Running in grease at up to 1,520 rpm, this wheel turns the hollow shaft that rolls a robot's wrist, with up to 61 N m. The datum is the face of a circlip on that 55 mm shaft: a key, 10 wide and 3 proud, lies from 7 to 39, a ball bearing's inner ring, 66 across its land, begins at 55 and must be kept from moving back, and from 46 on all has to turn inside a ring of 85. The pinion that drives it has 26 teeth of module 2, lies from −1 to 19 and stands 100 mm off the axis; 300 wheels are needed each year.

Module 2, 26 teeth and a 100 mm centre distance call for 74 teeth here. They are 18 wide, from 0 to 18, so the pinion overlaps them by 1 mm at each end.

The wheel also serves as the bearing's spacer. A hub runs on from the teeth to 55, so circlip, wheel and bearing form one row and no separate sleeve is needed. At 68 across it covers the ring's land and still turns freely inside 85. It also gives the key its full length; 3.3 mm of wall remain above the keyway's middle, and 2.9 mm at its corners.

At 61 N m the tooth force is 61 / 0.074 = 820 N, or about 50 MPa at the root. Case-hardened 16MnCr5 is chosen for the flanks' wear. The blank is turned and hobbed, and after hardening the bore is ground to 55.03, a sliding fit, and the flanks are honed.

The part in build123d (millimetres):

```python
"""J4 gear. Its axis is z, and the circlip's face, from which the brief counts, lies at z = 75."""

from math import acos, cos, degrees, pi, radians, sin, tan
from typing import NamedTuple
from build123d import *

def top(z, x=0, y=0):
    return Plane((x, y, z), (1, 0, 0), (0, 0, 1))


def front(x, y=0, z=0):
    """A face that looks to +x, square to the wheel's axis; its coordinates are y and z."""
    return Plane((x, y, z), (0, 1, 0), (1, 0, 0))


def polar(r, angle, aside=0):
    c, s = cos(radians(angle)), sin(radians(angle))
    return (r * c - aside * s, r * s + aside * c)


def oblong(x0, x1, y0, y1, r=0):
    return [(x0, y0, r), (x1, y0, r), (x1, y1, r), (x0, y1, r)]


SLIP = 0.04  # taken off a spigot or shaft that slides into its seat
DOWEL = (10, 24)  # a dowel pin's diameter and length; this wheel has none
DOWEL_SLOT = (DOWEL[0] + 3, DOWEL[0] + SLIP)


class Gear(NamedTuple):
    module: float
    teeth: int
    z0: float  # where the teeth begin and end
    z1: float

    @property
    def pitch(self):
        return self.module * self.teeth / 2

    @property
    def tip(self):
        return self.pitch + self.module


BACKLASH = 0.08  # off each gear's teeth; the spur gears' flanks are honed to it after hardening, to grade 6 of ISO 1328
CASE_DEPTH = 136
J4_WHEEL = Gear(2, 74, 75, 93)
J4_SEAT = 524
ROOT_BEARING_Z = -6


def outline(points):
    """A closed sketch through corners (x, y) or (x, y, radius)."""
    corners, ends = [Vector(p[0], p[1]) for p in points], []
    for k, (p, here) in enumerate(zip(points, corners)):
        r = p[2] if len(p) > 2 else 0
        a, b = (corners[k - 1] - here).normalized(), (corners[(k + 1) % len(corners)] - here).normalized()
        half = acos(max(-1, min(1, a.dot(b)))) / 2
        ends.append((here + a * (r / tan(half)), here + (a + b).normalized() * (r / sin(half) - r), here + b * (r / tan(half))) if r else (here,))
    edges = []
    for this, following in zip(ends, ends[1:] + ends[:1]):
        if len(this) == 3:
            edges.append(Edge.make_three_point_arc(*this))
        if (this[-1] - following[0]).length > 1e-5:
            edges.append(Edge.make_line(this[-1], following[0]))
    face = Face(Wire(edges))
    return face if face.normal_at().Z > 0 else -face


def prism(face, sketch, height, draft=0, mode=Mode.ADD):
    """Extrudes a sketch, or a list of corners, out of a face."""
    sketch = outline(sketch) if isinstance(sketch, list) else sketch
    return extrude(face * sketch, abs(height), dir=face.z_dir * (height / abs(height)), taper=draft, mode=mode)


def spun(face, profile, mode=Mode.ADD):
    """Revolves a profile of (radius, height) about a face's normal."""
    return revolve(face * (Plane.XZ * outline(profile)), Axis(face.origin, face.z_dir), mode=mode)


def rod(face, r, z0, z1, mode=Mode.ADD, bore=0):
    return spun(face, oblong(bore, r, z0, z1), mode)


def machine(*patterns):
    """Cuts patterns of holes, slots and seats."""
    for holes in patterns:
        if holes.kind == "slot":
            cutter = Solid.extrude(outline(centred(DOWEL_SLOT, holes.d / 2)), (0, 0, -holes.depth))
        else:
            cutter = Solid.revolve(Plane.XZ * outline(holes.profile), 360, Axis.Z)
        add([cutter.moved(mouth.location) for mouth in holes.mouths], mode=Mode.SUBTRACT)


class Key(NamedTuple):
    """A parallel key on the +x side of a shaft."""

    shaft: float
    width: float
    over: float
    z0: float
    length: float
    sunk: float = 3
    square: int = 0  # the end, -1 or 1 along z, that is square and flush with the shaft's end

    @property
    def face(self):
        return front(self.shaft / 2 - self.sunk, 0, self.z0 + self.length / 2).rotated((180 * (self.square > 0), 0, 0))

    @property
    def shape(self):
        return [(x, y, 0 if self.square and y < 0 else r) for x, y, r in oblong(-self.width / 2, self.width / 2, -self.length / 2, self.length / 2, self.width / 2)]


class Turned(NamedTuple):
    """Steps are (diameter, from, to) along z; grooves outside and recesses inside are (diameter, from, width)."""

    outside: list
    inside: list = ()
    grooves: list = ()
    keys: list = ()
    holes: list = ()
    keyway: tuple = ()  # in the bore: width, depth
    gear: Gear = None
    chamfer: float = 0.5
    recesses: list = ()
    spline: Gear = None  # in the bore
    bevel: float = 0  # for a weld, outside on the first end

    def contour(self, way):
        """The outside (1) or inside (-1) as radius and z, with a lead-in on every edge that stands out."""
        steps, points = self.outside if way > 0 else self.inside, []
        for k, (d, z0, z1) in enumerate(steps):
            for z, other, along in ((z0, k - 1, 1), (z1, k + 1, -1)):
                rise = way * (d - steps[other][0]) / 2 if 0 <= other < len(steps) else 9
                c = round(min(self.chamfer, rise / 3), 1) if rise > 0 else 0
                if self.bevel and other < 0:
                    c = self.bevel if way > 0 else 0.3
                if 0 < rise < 0.15:  # a press fit begins with a long taper
                    points += [(d / 2, z + along * 3)]
                else:
                    points += [(d / 2 - way * c, z), (d / 2, z + along * c)][::along] if c else [(d / 2, z)]
        return points


def tooth_flank(module, teeth, heights):
    """Radius and half angle of an involute tooth, at heights in modules above the pitch circle."""
    pitch = module * teeth / 2
    base, involute = pitch * cos(radians(20)), lambda a: tan(a) - a
    half = (pi * module / 2 - BACKLASH) / 2 / pitch + involute(radians(20))
    return [(r, degrees(half - involute(acos(min(1, base / r))))) for r in (pitch + h * module for h in heights)]


def gear_outline(gear):
    (low, a0), (mid, a1), (tip, a2) = tooth_flank(gear.module, gear.teeth, (-0.85, 0.1, 1.1))
    root, edges = gear.pitch - 1.25 * gear.module, []
    foot, step = a0 + degrees(0.24 * gear.module / root), 360 / gear.teeth
    for a in (step * k for k in range(gear.teeth)):
        for s in (-1, 1):
            edges += [Edge.make_line(polar(root, a + s * foot), polar(low, a + s * a0)), Edge.make_three_point_arc(polar(low, a + s * a0), polar(mid, a + s * a1), polar(tip, a + s * a2))]
        edges += [Edge.make_line(polar(tip, a - a2), polar(tip, a + a2)), Edge.make_line(polar(root, a + foot), polar(root, a + step - foot))]
    return Wire(edges)


SPLINE_PLAY = 0.03  # on each flank


def spline_socket(spline):
    """Corners of the broached hole that takes an involute spline."""
    flank = [(r, a + degrees(SPLINE_PLAY / r)) for r, a in tooth_flank(spline.module, spline.teeth, (-0.9, -0.2, 0.5, 1.2))]
    return [polar(r, 360 * k / spline.teeth + s * a) for k in range(spline.teeth) for s in (-1, 1) for r, a in flank[::-s]]


def keyway(bore, width, depth, z0, z1):
    prism(top(z0), oblong(0, bore / 2 + depth, -width / 2, width / 2), z1 - z0, mode=Mode.SUBTRACT)


KEY_PLAY, GEAR_FIT = 0.2, 0.03  # over a key; between a gear's bore and its shaft


def wheel(gear, key, hub=(), fit=GEAR_FIT):
    end = hub[1] if hub else gear.z1
    return Turned([(2 * gear.tip, gear.z0, gear.z1), *([(hub[0], gear.z1, end)] if hub else [])], [(key.shaft + fit, gear.z0, end)], keyway=(key.width, key.over + KEY_PLAY), gear=gear)


ROOT_Z, J4_INPUT_Z = CASE_DEPTH + ROOT_BEARING_Z, CASE_DEPTH + J4_SEAT - 36
OUTER_KEYS = [Key(55, 10, 3, z, 32) for z in (82, J4_INPUT_Z + 4)]
J4_GEAR = wheel(J4_WHEEL, OUTER_KEYS[0], (68, ROOT_Z))


def centred(size, r, x=0, y=0):
    return oblong(x - size[0] / 2, x + size[0] / 2, y - size[1] / 2, y + size[1] / 2, r)


def along(place, z):
    return place * Pos(0, 0, z)


piece = J4_GEAR

z0, z1 = piece.outside[0][1], piece.outside[-1][2]
with BuildPart() as part:
    spun(top(0), [*piece.contour(1), *(piece.contour(-1)[::-1] or [(0, z1), (0, z0)])])
    for d, z, width in piece.grooves:
        rod(top(z), d, 0, width, Mode.SUBTRACT, d / 2)
    for d, z, width in piece.recesses:
        rod(top(z), d / 2, 0, width, Mode.SUBTRACT)
    if spline := piece.spline:
        prism(top(spline.z0), spline_socket(spline), spline.z1 - spline.z0, mode=Mode.SUBTRACT)
    if gear := piece.gear:
        prism(top(gear.z0), Face(Wire.make_circle(gear.tip + 2), [gear_outline(gear)]), gear.z1 - gear.z0, mode=Mode.SUBTRACT)
    if piece.keyway:
        keyway(piece.inside[0][0], *piece.keyway, z0, z1)
    for key in piece.keys:
        prism(key.face, key.shape, key.sunk + 1, mode=Mode.SUBTRACT)
    machine(*piece.holes)

result = part.part
```
